Control box of a moving robot carriage: three of its four sides.

- Datum: middle of the floor's upper face; x across, y along, z up.
- Floor: 290 × 410 mm, corners of 16 mm radius. The box is 263 mm high.
- A separate end piece closes the −x side and meets this part at x = −100 on both short faces, −y and +y.
- Fan: 92 mm square, on the inside of the +y side at x = −35, z = 170, with four M4 screws on an 82.5 mm square. Its round opening is 88 mm and its hub 36 mm. Air crosses the box to the −y side.
- A cable tray bolts to the outside of the −y side with M5 screws at x = 38, 98 and 121, z = 35. Cables pass at x = 68, z = 21 through a 28 mm hole.
- Fingers must stay out; people brush against the box.
- 500 a year.

Three sides come from one strip of 2 mm DC01, laser-cut and folded twice. It stays an open U, so it comes off the brake without trouble, and the seams lie on flat faces where they are easy to weld. A round punch gives 14 mm inside the bends and 16 outside, to match the floor.

The fan's open ring measures π/4 × (88² − 36²) = 5060 mm². On the opposite side, forty slanted slots of 26 × 5 mm give 4990 mm², so they hardly throttle it. In front of the fan, eleven slots of graded length fill its round and leave about 3000 mm² clear of the hub. All slots are 5 mm wide to keep fingers out.

Two millimetres is too thin for M5 threads, so the tray's three holes take clinch nuts. The cut edges are broken by 0.3 mm, since hands meet them.

The part in FreeCAD (millimetres):

```python
"""Box wall."""

import math
import FreeCAD as App
import Part
from FreeCAD import Vector

Y = Vector(0, 1, 0)
CLEAR = {3: 3.4, 4: 4.5, 5: 5.5, 6: 6.6, 8: 9}
CLINCH_HOLE = {4: 5.4, 5: 6.4}
SHEET_T = 2
EDGE_BREAK = 0.3  # brushed on at the bench, where sheet or plate is too large for the tumbler and a hand meets it
G25 = dict(w=23, h=18, seat=9, hole=7, bore=11, top=33, under=7, block_w=48, block_l=83, square=35, m=6, deep=9)
BEAM_TOP = 475
SEAT_T = 5
RAIL_Z = BEAM_TOP + SEAT_T
SPACER_T = 12
PLATE_T = 20
PLATE_Z = RAIL_Z + G25["top"] + SPACER_T
DECK_Z = PLATE_Z + PLATE_T
SHELF_T = 12
RAM_TRAY_SCREWS = [(165, 596), (225, 596), (248, 596)]
BOX_W = 290
BOX_L = 410
BOX_H = 263
BOX_R = 14
BOX_FLOOR_T = 4
BOX_RETURN = 45
BOX_AT = (127, 292, DECK_Z + SHELF_T + BOX_FLOOR_T)
VENT, VENT_FIRST, VENT_STEP, VENT_GRID = (26, 5), (-82, 188), (20.5, 25), (8, 5)
BOX_OUTLET = (68, 21)
BOX_OUTLET_D = 28
FAN_SQUARE = 82.5
FAN_AT = (-35, 170)
GRILLE_PITCH, GRILLE_SLOTS = 8, (38, 60, 72, 80, 84, 86, 84, 80, 72, 60, 38)  # their lengths fill the fan's round


def span(size, middle=0):
    return middle - size / 2, middle + size / 2


def square(side, u=0, v=0):
    return [(u + a, v + b) for a in span(side) for b in span(side)]


def on_y(y, points):
    return [Vector(x, y, z) for x, z in points]


def holes(points, way, d, depth):
    return [Part.makeCylinder(d / 2, depth, p, way) for p in points]


def slots(points, size, angle, depth):
    """Slots in x and z, cut toward -y."""
    length, width = size
    r, h = width / 2, (length - width) / 2
    a = math.radians(angle)
    along, across = Vector(math.cos(a), 0, math.sin(a)), Vector(-math.sin(a), 0, math.cos(a))
    tools = []
    for p in points:
        right, left = p + along * h, p - along * h
        outline = Part.Wire([
            Part.LineSegment(left - across * r, right - across * r).toShape(),
            Part.Arc(right - across * r, right + along * r, right + across * r).toShape(),
            Part.LineSegment(right + across * r, left + across * r).toShape(),
            Part.Arc(left + across * r, left - along * r, left - across * r).toShape(),
        ])
        tools.append(Part.Face(outline).extrude(Y * -depth))
    return tools


def bent_line(start, x1, y0, y1, r):
    """Out along y0, up x1 and back along y1, with both corners rounded."""
    k = r * (1 - math.sqrt(0.5))
    return [
        Part.LineSegment(Vector(start, y0, 0), Vector(x1 - r, y0, 0)).toShape(),
        Part.Arc(Vector(x1 - r, y0, 0), Vector(x1 - k, y0 + k, 0), Vector(x1, y0 + r, 0)).toShape(),
        Part.LineSegment(Vector(x1, y0 + r, 0), Vector(x1, y1 - r, 0)).toShape(),
        Part.Arc(Vector(x1, y1 - r, 0), Vector(x1 - k, y1 - k, 0), Vector(x1 - r, y1, 0)).toShape(),
        Part.LineSegment(Vector(x1 - r, y1, 0), Vector(start, y1, 0)).toShape(),
    ]


def break_edges(part, t, start):
    """The cut edges on both faces of a sheet."""
    edges = []
    for e in part.Edges:
        if len(e.Vertexes) == 1:
            cut_edge = e.Curve.Radius > CLEAR[8]
        else:
            bend_line = abs(e.BoundBox.ZLength - BOX_H) < 0.01 and e.CenterOfMass.x > start + 1
            cut_edge = abs(e.Length - t) > 0.01 and not bend_line
        if cut_edge:
            edges.append(e)
    return part.makeChamfer(EDGE_BREAK, edges)


def make_box_wall():
    (x0, x1), (y0, y1), t = span(BOX_W), span(BOX_L), SHEET_T
    start = x0 + BOX_RETURN
    vents = [(VENT_FIRST[0] + i * VENT_STEP[0], VENT_FIRST[1] - k * VENT_STEP[1]) for i in range(VENT_GRID[0]) for k in range(VENT_GRID[1])]

    outer = bent_line(start, x1, y0, y1, BOX_R + t)
    inner = bent_line(start, x1 - t, y0 + t, y1 - t, BOX_R)
    end_1 = Part.LineSegment(Vector(start, y1, 0), Vector(start, y1 - t, 0)).toShape()
    end_0 = Part.LineSegment(Vector(start, y0 + t, 0), Vector(start, y0, 0)).toShape()
    outline = Part.Wire(outer + [end_1] + inner[::-1] + [end_0])
    wall = Part.Face(outline).extrude(Vector(0, 0, BOX_H))

    tools = slots(on_y(y0 + t, vents), VENT, -45, t)
    for row, length in enumerate(GRILLE_SLOTS, -(len(GRILLE_SLOTS) // 2)):
        tools += slots(on_y(y1, [(FAN_AT[0], FAN_AT[1] + row * GRILLE_PITCH)]), (length, VENT[1]), 0, t)
    tools += holes(on_y(y1, square(FAN_SQUARE, *FAN_AT)), -Y, CLEAR[4], t)
    tools += holes(on_y(y0, [BOX_OUTLET]), Y, BOX_OUTLET_D, t)
    tools += holes([Vector(x - BOX_AT[0], y0, z - BOX_AT[2]) for x, z in RAM_TRAY_SCREWS], Y, CLINCH_HOLE[5], t)
    return break_edges(wall.cut(tools), t, start)


result = make_box_wall()
Part.show(result)
```
